This seal keeps hose water out of the space under a mower's key panel, where the display board sits.

It lies in a rectangular channel on the lid below. From the channel's centre, the inner wall's face is at ±60.8 mm by ±31.8 mm and the outer one's at ±66.2 mm by ±37.2 mm, with outer corners of about 9 mm radius. The walls are 2.6 mm high. A 1.8 mm wide rib on the panel comes down along the middle of the channel and stops 3.3 mm above its floor. Both faces are mouldings, so expect a few tenths of unevenness. Eight small screws into plastic hold the panel, and they shouldn't have to fight the seal. Yearly need: 40,000.

Eight screws in plastic can't press a solid rubber ring evenly round some 380 mm, so I use soft closed-cell foam. It takes up the unevenness at low force and soaks up no water.

The rib leaves 3.3 mm. Foam 5 mm thick is squeezed 1.7 mm there, about a third, so a few tenths of warp still leave it well pressed.

The ring measures 132 x 74 mm outside and 122 x 64 mm inside, a band 5 mm wide. That leaves 0.2 mm to each wall of the channel: it drops in without stretching, and the walls keep it from creeping sideways under the rib. Corners of 9 mm outside and 4 mm inside keep the band's width constant.

The shape is flat with one thickness, so a steel-rule die cuts it from sheet.

CAD program (OpenSCAD, mm):

```openscad
// Console gasket.

$fn = 96;

CONSOLE = [0, -75, 130, 72];
POCKET = [0, 30, 37, 77];
kind = "console";  // "console" or "hatch"

// the sealed outline and its radius; reach beyond it, width, thickness
GASKET = kind == "console"
    ? [CONSOLE[2], CONSOLE[3], 8, 1, 5, 5]
    : [POCKET[2], POCKET[3], 4, 5.5, 4, 1.5];

wide = GASKET[0];
long = GASKET[1];
radius = GASKET[2];
reach = GASKET[3];
band = GASKET[4];
thick = GASKET[5];

// the sealed outline, grown by the given distance
module outline(grow) {
    r = radius + grow;
    offset(r = r)
        square([wide + 2 * grow - 2 * r, long + 2 * grow - 2 * r], center = true);
}

linear_extrude(height = thick)
    difference() {
        outline(reach);
        outline(reach - band);
    }
```
